The roof has a sunken well for the lifting loop and the fuel filler, so that only their tops stand above roof level: the loop by 12 mm, the filler's cap by 7 mm. Design its floor. It must catch rain and lead it to a drain hose.

Datum is the well's centre, x across and y rearward. The well's walls measure 233 × 377 mm outside, with 31.5 mm corner radii, and stand on your part. Three things pass through it:

- the lifting loop: two 14 mm legs at x ±42, y 106
- the filler neck at y −97, in a rubber grommet that needs a 66 mm hole
- a drain nipple with a 14 mm spigot, at x −80, y 159

The loop belongs to a beam whose top lies 4 mm under your lower face. A foam ring on the beam, 124 × 38 mm outside and 100 × 16 mm inside, is centred on the loop and presses up against you. The roof comes off over loop and neck, so neither may bind. No lifting load reaches this part. Outdoors, 400 a year.

With no lifting load to carry, the floor is a flat plate of 1.5 mm DC01, cut by laser in one pass with all its openings.

It measures 240 × 384 mm with 35 mm corners. That puts its edge 3.5 mm outside the walls all the way round, a ledge on which the seam can be welded from outside.

The loop passes through one slot of 104 × 20 mm. The two legs together take up 98 × 14 mm, so there is 3 mm clear on every side when the roof is lifted off or lowered. The foam ring still reaches 9 to 10 mm past the slot's edge, so it seals against unbroken sheet.

The 66 mm hole takes the filler's grommet, which closes round the neck. The drain hole is 14.2 mm, a slip fit for the nipple's spigot before it is welded in. Powder coat goes on after welding.

CAD program (build123d, mm):

```python
"""Well floor."""

import math
from build123d import *

ADD = Mode.ADD
CUT = Mode.SUBTRACT
T = 1.5
WELL_Y = 459
WELL = (230, 374)
WELL_R = 30
WELL_DRAIN = (-80, 618)
DRAIN_HOSE = 12
DRAIN_HOLE = DRAIN_HOSE + 2.2
ARCH_Y = 565
LOOP_R = 42
LOOP_D = 14
FILLER_Y = 362
NECK_HOLE = 66


def about(size, middle=0):
    return middle - size / 2, middle + size / 2


def rounded_wire(points, radii, closed):
    """Straight runs through the points, with an arc of the given radius at each."""
    points, turns = [Vector(p) for p in points], []
    for k, (p, r) in enumerate(zip(points, radii)):
        if r:
            a, b = (points[k - 1] - p).normalized(), (points[(k + 1) % len(points)] - p).normalized()
            half = math.radians(a.get_angle(b)) / 2
            turns.append((p + a * (r / math.tan(half)), p + (a + b).normalized() * (r / math.sin(half) - r), p + b * (r / math.tan(half))))
        else:
            turns.append((p,))
    edges = []
    for turn, following in zip(turns, turns[1:] + turns[:closed]):
        if len(turn) == 3:
            edges.append(Edge.make_three_point_arc(*turn))
        if (following[0] - turn[-1]).length > 1e-6:
            edges.append(Edge.make_line(turn[-1], following[0]))
    return Wire(edges)


def outline(*points):
    """A face through corners (u, v) or (u, v, radius)."""
    return Face(rounded_wire([p[:2] for p in points], [p[2] if len(p) > 2 else 0 for p in points], True))


def patch(u, v, r=0):
    return outline((u[0], v[0], r), (u[1], v[0], r), (u[1], v[1], r), (u[0], v[1], r))


def oblong(size, middle=(0, 0), r=0):
    return patch(about(size[0], middle[0]), about(size[1], middle[1]), r)


def discs(d, *middles):
    return [Face(Wire.make_circle(d / 2, Plane((u, v, 0)))) for u, v in middles or [(0, 0)]]


def prism(axis, span, *faces, mode=ADD):
    """Extrudes a sketch over a span of an axis. The sketch's u and v are y, z for X; x, z for Y; x, y for Z."""
    low, high = sorted(span)
    plane = {"X": Plane.YZ.offset(low), "Y": Plane.XZ.offset(-high), "Z": Plane.XY.offset(low)}[axis]
    with BuildSketch(plane) as sketch:
        add(faces)
    extrude(sketch.sketch, amount=high - low, dir=plane.z_dir, mode=mode)


with BuildPart() as floor:
    prism("Z", (0, T), oblong((WELL[0] + 10, WELL[1] + 10), r=WELL_R + 5))
    prism("Z", (0, T), oblong((2 * LOOP_R + LOOP_D + 6, LOOP_D + 6), (0, ARCH_Y - WELL_Y), 8), *discs(NECK_HOLE, (0, FILLER_Y - WELL_Y)),
          *discs(DRAIN_HOLE, (WELL_DRAIN[0], WELL_DRAIN[1] - WELL_Y)), mode=CUT)

result = floor.part
```
